- Needed: 1,200 a year, as left and right of a cart's tail.
- Purpose: joins one swivel caster to the frame.
- Datum: x rearward from the body's middle, y outward from the centre line, z from the floor.
- Caster: top face at z 135, swivel at x 575, y 241. Its 135 x 110 mm plate has holes 105 x 80 apart for M10 and is 6 mm thick. The wheel trails 38 mm.
- End bulkhead: rear face at x 480.
- Spine plate: 6 mm thick at y 131 to 137, lower edge at z 145, ending at x 585.
- Side cover's tabs begin at y 334; the end cover's face is at x 740.
- Load: up to 1.7 kN upward at the wheel, which may trail in any direction.
- Dry halls.

Between the caster's top at z 135 and the spine plate's edge at z 145 there is exactly 10 mm, so a flat 10 mm plate fills the gap. It is welded to the bulkhead and under the spine plate.

Treated as a plain cantilever from the bulkhead, with the wheel trailing rearward, the lever is 95 + 38 = 133 mm. 1.7 kN then gives 226 N m. The root is 176 mm wide, so the stress is 77 MPa in S355, before the spine plate helps.

The thickness also gives the M10 screws 10 mm of thread, so a caster changes from below with no nuts to hold. The plate is laser-cut and tapped. It reaches to x 650 and y 301, which backs the whole caster plate, and its inner corner is cut off beyond the end of the spine plate.

CAD program (build123d, mm):

```python
"""Caster deck. Takes one rear caster; welded to the end bulkhead and under the spine plate.

x and y are the brief's; z = 0 is the plate's underside, 135 above the floor.
"""

from build123d import *

DECK_T = 3
END_EDGE = 471
END_T = 2
SPINE_HALF = 141
SPINE_T = 6
BULKHEAD_T = 5
THICK_T = 10
COVER_PLAY = 1                              # a side, between frame and covers, for both coats and the welds' pull
SPINE_OUT = SPINE_HALF - DECK_T - COVER_PLAY
SPINE_IN = SPINE_OUT - SPINE_T
END_WALL_IN = END_EDGE + 2 * END_T
END_WALL_OUT = END_WALL_IN + BULKHEAD_T
HORN_END = 585
CASTER_X = 575
CASTER_Y = 241
CASTER_PLATE = (135, 110)
CASTER_HOLES = (105, 80)
CASTER_DECK_END, CASTER_DECK_Y = 650, (SPINE_IN - 6, CASTER_Y + 60)


def outline(corners, plane=Plane.XY):
    """A polygon; a third number at a corner is its radius."""
    with BuildSketch() as sketch:
        Polygon(*[c[:2] for c in corners], align=None)
        for x, y, radius in [c for c in corners if len(c) == 3]:
            fillet(sketch.vertices().sort_by_distance((x, y, 0))[0], radius)
    face = sketch.face()
    return plane * Sketch([face if face.normal_at().Z > 0 else -face])


def circles(places, d):
    with Locations(*places):
        Circle(d / 2, mode=Mode.SUBTRACT)


def about(size, centre=0):
    return (centre - size / 2, centre + size / 2)


def grid(pitch_x, pitch_y, centre=(0, 0)):
    return [(x, y) for x in about(pitch_x, centre[0]) for y in about(pitch_y, centre[1])]


inner, outer = CASTER_DECK_Y
with BuildPart() as plate:
    with BuildSketch():
        add(outline([(END_WALL_OUT, inner), (HORN_END + 6, inner, 10), (CASTER_DECK_END, CASTER_Y - CASTER_PLATE[1] / 2, 15),
                     (CASTER_DECK_END, outer, 15), (END_WALL_OUT, outer)]))
        circles(grid(*CASTER_HOLES, (CASTER_X, CASTER_Y)), 10)
    extrude(amount=THICK_T)

result = plate.part
```
